In a robot's head, a 260 g display hangs behind a sloping lens, held by two of these, one at each side; 1600 a year. Take as datum a 4.5 mm hole in the underside of the head's 3 mm plastic flange, where an M4 screw enters from above. The display's flat back leans 12.6°, with its lower end forward, and its plane meets the flange's underside 11.9 mm in front of the hole. Its two M3 threads on this side lie 32.9 and 68.9 mm down that slope. The flange ends 10 mm behind the hole. The lens takes the user's finger, so only the display's weight and the jolts of driving remain.

With so little load, the job is to hold an angle. A single bend does that, so the bracket is a laser-cut strip of 2 mm aluminium, 16 mm wide, folded to 102.6° between foot and leg. The display then lies parallel to the lens, within the half degree that a press brake holds.

The foot lies flat under the flange and is 18 mm long, which ends it 7 mm behind the screw, inside the flange's edge. Its 5.4 mm hole takes a pressed-in M4 nut, so the screw is driven from above and no hand is needed inside the head. It is drilled after bending, because its distance from the bend sets the display's gap to the lens. With the hole 11.9 mm behind the corner, where the brief puts the display's back, only 0.3 mm remains before the touch foil on the lens's back, and half a degree in the bend moves the panel's lower edge, 84 mm down the slope, by 0.7 mm: the panel can press on the foil. So the hole lies 1 mm nearer the bend, 10.9 mm behind the corner, and the display hangs 1 mm further back. The gap is then 1.3 mm, enough for the bend's 0.7 mm and the screw's 0.25 mm of play in the flange.

The leg runs down the display's back and ends 7 mm past the lower thread. Its two holes are 3.4 mm for M3, which leaves a little play to line up the picture. The shape is symmetrical, so one bracket serves both sides.

The part in build123d (millimetres):

```python
"""Screen bracket. The origin is the corner where the display's back plane meets the flange's underside, at mid-width:
the datum hole lies 10.9 behind it, along +y, and z points up."""

import math
from build123d import *

def polar(radius, angle, *height):
    return (radius * math.cos(math.radians(angle)), radius * math.sin(math.radians(angle)), *height)


def pair(x, y, centre=(0, 0)):
    return [(centre[0] - x, centre[1] + y), (centre[0] + x, centre[1] + y)]


CLEAR = {3: 3.4, 4: 4.5, 5: 5.5, 6: 6.6}  # clearance holes, ISO 273 medium
CLINCH_HOLE = 5.4
BASE_T, DECK_T, PLATE, SHEET = 4, 4, 3, 2  # thickness of the base plate, the two decks, the top ring and brackets
BASE_POST, WAIST_POST, UPRIGHT, HEAD_POST = 138, 99, 360, 120  # lengths between the shoulders
BASE_Z = 63  # undersides of the plates
BASE_TOP = BASE_Z + BASE_T
MIDDLE_Z = BASE_TOP + BASE_POST
MIDDLE_TOP = MIDDLE_Z + DECK_T
UPPER_Z = MIDDLE_TOP + WAIST_POST
UPPER_TOP = UPPER_Z + DECK_T
TOP_RING_Z = UPPER_TOP + UPRIGHT
TOP_RING_TOP = TOP_RING_Z + PLATE
WALL = 3
HEAD_TOP = TOP_RING_TOP + HEAD_POST + WALL
SCREEN_Z = 750.5
SCREEN_Y = 183
SCREEN_TILT = 12.6
LENS_T, FOIL_T, DISPLAY_GAP = 2, 0.3, 0.3  # the panel would lie 2.6 under the finger without the setback
SCREEN_SETBACK = 1  # the brackets hold the display this much further back, so that an error in their bend doesn't press it on the foil
DISPLAY, DISPLAY_BOX, DISPLAY_SCREWS = (120, 66, 5), (104, 52, 16), (44, 18)  # 5 inch panel with its computer
DISPLAY_DEEP = DISPLAY[2] + DISPLAY_BOX[2]
SCREEN_PLANE = Plane((0, -SCREEN_Y, SCREEN_Z), (1, 0, 0), (0, *polar(1, 180 - SCREEN_TILT)))
DISPLAY_PLANE = SCREEN_PLANE.offset(-LENS_T - FOIL_T - DISPLAY_GAP - DISPLAY_DEEP)
SCREEN_BRACKET_W, SCREEN_SCREWS = 16, pair(DISPLAY_SCREWS[0], -137)
SCREEN_RISE = (HEAD_TOP - WALL - DISPLAY_PLANE.origin.Z) / math.cos(math.radians(SCREEN_TILT))
SCREEN_LINE = [(19 - SCREEN_SETBACK, 0), (0, 0), polar(SCREEN_RISE + DISPLAY_SCREWS[1] + 7, 270 - SCREEN_TILT)]


def inset(profile, wall):
    """The line that lies `wall` to the left of a profile; its rounds keep their centres."""
    ways = [(Vector(*b[:2]) - Vector(*a[:2])).normalized() for a, b in zip(profile, profile[1:])]
    lefts = [Vector(-way.Y, way.X) for way in ways]
    line = []
    for k, (x, z, *radius) in enumerate(profile):
        if 0 < k < len(ways):
            shift = (lefts[k - 1] + lefts[k]) * (wall / (1 + lefts[k - 1].dot(lefts[k])))
            radius = [r - math.copysign(1, ways[k - 1].cross(ways[k]).Z) * wall for r in radius]
        else:
            left = lefts[min(k, len(ways) - 1)]
            shift = Vector(wall / left.X, 0) if abs(left.X) > abs(left.Y) else Vector(0, wall / left.Y)
        line.append((x + shift.X, z + shift.Y, *radius))
    return line


def outline(corners, plane=Plane.XZ):
    """A closed figure; a third number rounds that corner."""
    with BuildSketch(plane) as figure:
        Polygon(*[corner[:2] for corner in corners], align=None)
        for x, z, *radius in corners:
            if radius and radius[0] > 0:
                fillet(figure.vertices().sort_by_distance((x, z, 0))[0], radius[0])
    return figure.sketch


def strip(line, thickness, plane=Plane.XZ):
    """The edge of a sheet that lies left of a line, bent at an inner radius of one thickness."""
    ways = [Vector(*b) - Vector(*a) for a, b in zip(line, line[1:])]
    radii = [(2 if a.cross(b).Z > 0 else 1) * thickness for a, b in zip(ways, ways[1:])]
    near = [line[0], *[(*corner, r) for corner, r in zip(line[1:-1], radii)], line[-1]]
    far = inset(near, thickness)
    for k in (0, -1):  # square ends
        far[k] = tuple(Vector(*line[k]) + Vector(-ways[k].Y, ways[k].X).normalized() * thickness)[:2]
    return outline(near + far[::-1], plane)


def circles(*groups, plane=Plane.XY):
    """Round holes or bosses: each group is a diameter and its places."""
    with BuildSketch(plane) as figure:
        for diameter, places in groups:
            with Locations(*places):
                Circle(diameter / 2)
    return figure.sketch


SCREEN_CORNER = DISPLAY_PLANE.from_local_coords((0, SCREEN_RISE, 0))  # where the brackets would meet the head's flange without the setback
SCREEN_FOOT_HOLE = SCREEN_SCREWS[0][1] - SCREEN_CORNER.Y - SCREEN_SETBACK

back = Plane((0, 0, 0), (1, 0, 0), DISPLAY_PLANE.z_dir)
with BuildPart() as bracket:
    extrude(strip(SCREEN_LINE, SHEET, Plane.YZ), SCREEN_BRACKET_W / 2, both=True)
    extrude(circles((CLINCH_HOLE, [(0, SCREEN_FOOT_HOLE)])), -SHEET, mode=Mode.SUBTRACT)
    extrude(circles((CLEAR[3], [(0, s * DISPLAY_SCREWS[1] - SCREEN_RISE) for s in (-1, 1)]), plane=back), -SHEET, mode=Mode.SUBTRACT)

result = bracket.part
```
